A pipe crawler is driven at its two rear axles, one motor to each. Design that axle. All positions run outward from the crawler's middle plane, in mm.

- Bevel wheel, bore 15: 25.8 to 36
- Ball bearing, bore 15: 36 to 41
- Spur gear, bore 15: 41 to 49.2
- Ball bearing, bore 17: 57 to 64
- Rotary seal for a 17 shaft: 65 to 72
- Wheel hub, bore 12: 73 to 90

Both gears have 5 mm keyways, the wheel a 4 mm one. An M5 screw on the axis clamps a washer against the hub's end at 90, so the axle must stop short of that. A larger wheel can be stacked outside, with its load at 106.

Peak torque is 10.5 N m. After a drop, one wheel may carry the crawler's whole 164 N. Sewage reaches everything outside the seal. We need 400 a year.

The outer end lives in sewage, so the axle is stainless 316, turned from bar with the wheel's end first.

Bare, the seal's land would be too soft. 316 bar has about 200 HB, less than half of the 45 HRC (420 HB) that a lip seal asks for, and sewage grit under the lip would wear a groove that leaks. So from 65 to 73 the land and its cone are turned 0.1 mm under size, which is 16.89 mm on the land, then hard-chromed and plunge-ground back to size, 16.99 mm on the land. That leaves 0.05 mm of chrome, and the outer bearing still slides over it. The chrome covers the cone too, so that the lip meets no edge of it.

Diameters step from 15 to 19.5, 17 and 12 mm. The 19.5 collar fills the space between spur gear and outer bearing and locates both. A circlip groove at the inner end keeps the bevel wheel against its bearing.

The spur gear leaves room for an 8 mm key. Key seats are square-ended, so the whole length bears: 10.5 N m at 7.5 mm radius is 1,400 N, or 67 MPa on the seat's 2.6 mm high side.

The 12 mm wheel seat is weakest in bending. 164 N acting 33 mm out gives about 42 MPa with the keyseat cut.

A 20° cone at 73 lets the seal's lip ride up on to its land undamaged. The axle ends at 89.5, half a millimetre inside the hub, so the washer clamps the wheel and not the axle.

CAD program (build123d, mm):

```python
"""Rear axle."""

from build123d import *

X = Vector(1, 0, 0)
Z = Vector(0, 0, 1)
PITCH = {2: 0.4, 2.5: 0.45, 3: 0.5, 4: 0.7, 5: 0.8, 6: 1, 8: 1.25, 12: 1.5, 16: 1.5}
KEYSEAT_DEPTH = {2: 1.2, 3: 1.8, 4: 2.5, 5: 3, 6: 3.5}
LEAD_IN = 0.4
SPIGOT_X = 90
GEAR_X = 41.05
GEAR_LONG = 8.1
INNER_BEARING_X = 36
OUTER_BEARING_X = 57
WHEEL_SEAT_X = 73
GEAR_BORE = 15
WHEEL_BORE = 12
AXLE_SEAL = (17, 28, 7)
DOWN = (Align.CENTER, Align.CENTER, Align.MAX)


def outline(*corners, plane=Plane.XY):
    """A closed outline; a third number rounds that corner."""
    with BuildSketch() as sketch:
        Polygon(*[corner[:2] for corner in corners], align=None)
        for corner in corners:
            if len(corner) > 2:
                fillet(sketch.vertices().sort_by_distance(corner[:2])[0], corner[2])
    face = sketch.sketch.face()
    return plane * (face if face.normal_at().Z > 0 else -face)


def rounded(u, v, radius, plane=Plane.XY):
    return outline((u[0], v[0], radius), (u[1], v[0], radius), (u[1], v[1], radius), (u[0], v[1], radius), plane=plane)


def turned(*corners, mode=Mode.ADD):
    """Revolves the half section (r, z) about Z; a third number chamfers that corner."""
    points = []
    for k, corner in enumerate(corners):
        here = Vector(corner[:2])
        beside = [Vector(corners[(k + step) % len(corners)][:2]) for step in (-1, 1)]
        points += [here + (other - here).normalized() * corner[2] for other in beside] if len(corner) > 2 else [here]
    revolve(outline(*[(p.X, p.Y) for p in points], plane=Plane.XZ), Axis.Z, mode=mode)


def stepped(*steps, start=0, bore=0, edge=LEAD_IN):
    """A shaft or sleeve of steps (diameter, end), with its outer corners and its bore chamfered."""
    corners, z = [(bore / 2, start, edge) if bore else (0, start)], start
    for k, (d, end) in enumerate(steps):
        rises = k == 0 or d - steps[k - 1][0] > 4 * edge
        falls = k == len(steps) - 1 or d - steps[k + 1][0] > 4 * edge
        wide = end - z > 3 * edge
        corners += [(d / 2, z, edge) if rises and wide else (d / 2, z), (d / 2, end, edge) if falls and wide else (d / 2, end)]
        z = end
    turned(*corners, (bore / 2, z, edge) if bore else (0, z))


def drill(places, d, depth):
    with Locations(*places):
        Cylinder(d / 2, depth, align=DOWN, mode=Mode.SUBTRACT)


def tap(places, m, depth):
    """A blind thread, with the tap drill two pitches deeper."""
    drill(places, m, depth)
    drill(places, m - PITCH[m], depth + 2 * PITCH[m])


def square_key_seat(width, shaft, z, length, deep=None):
    """The seat of a square-ended key, which bears over its whole length."""
    run_out, floor = 1.6, shaft / 2 - (deep or KEYSEAT_DEPTH[width])
    extrude(rounded((-length / 2 - run_out, length / 2 + run_out), (-width / 2, width / 2), run_out, Plane((floor, 0, z), Z, X)), shaft, mode=Mode.SUBTRACT)


def ring_groove(d, z):
    """A groove round a shaft, down to the diameter d."""
    turned((d / 2, z[0]), (d, z[0]), (d, z[1]), (d / 2, z[1]), mode=Mode.SUBTRACT)


def seal_lead_in(d, z, way):
    """The 20 degree cone at a step, over which a seal's lip rides on to its land."""
    turned((d / 2 - 0.5, z), (d / 2 + 0.1, z), (d / 2 + 0.1, z + 1.65 * way), mode=Mode.SUBTRACT)


BEVEL_SEAT = (25.8, INNER_BEARING_X)
GEAR_KEY, BEVEL_KEY, WHEEL_KEY = (45.1, 8), (30.8, 8), (82.3, 14)  # middle, length


def axle(inner):
    """z is the distance from the crawler's middle. It ends inside the small wheel, so that the crawler enters a 200 mm pipe without its large ones."""
    end = SPIGOT_X - 0.5
    stepped((GEAR_BORE - 0.01, GEAR_X + GEAR_LONG), (19.5, OUTER_BEARING_X - 0.05), (AXLE_SEAL[0] - 0.01, WHEEL_SEAT_X), (WHEEL_BORE - 0.02, end), start=inner)
    # the seal's land and this cone carry 0.05 mm of hard chrome; the sizes are those after grinding
    seal_lead_in(AXLE_SEAL[0], WHEEL_SEAT_X, -1)
    square_key_seat(5, GEAR_BORE, *GEAR_KEY)
    square_key_seat(4, WHEEL_BORE, *WHEEL_KEY)
    tap([Pos(0, 0, end)], 5, 12)


with BuildPart() as shaft:
    axle(BEVEL_SEAT[0] - 2.8)
    square_key_seat(5, GEAR_BORE, *BEVEL_KEY)
    ring_groove(14.3, (BEVEL_SEAT[0] - 1.1, BEVEL_SEAT[0]))  # DIN 471

result = shaft.part
```
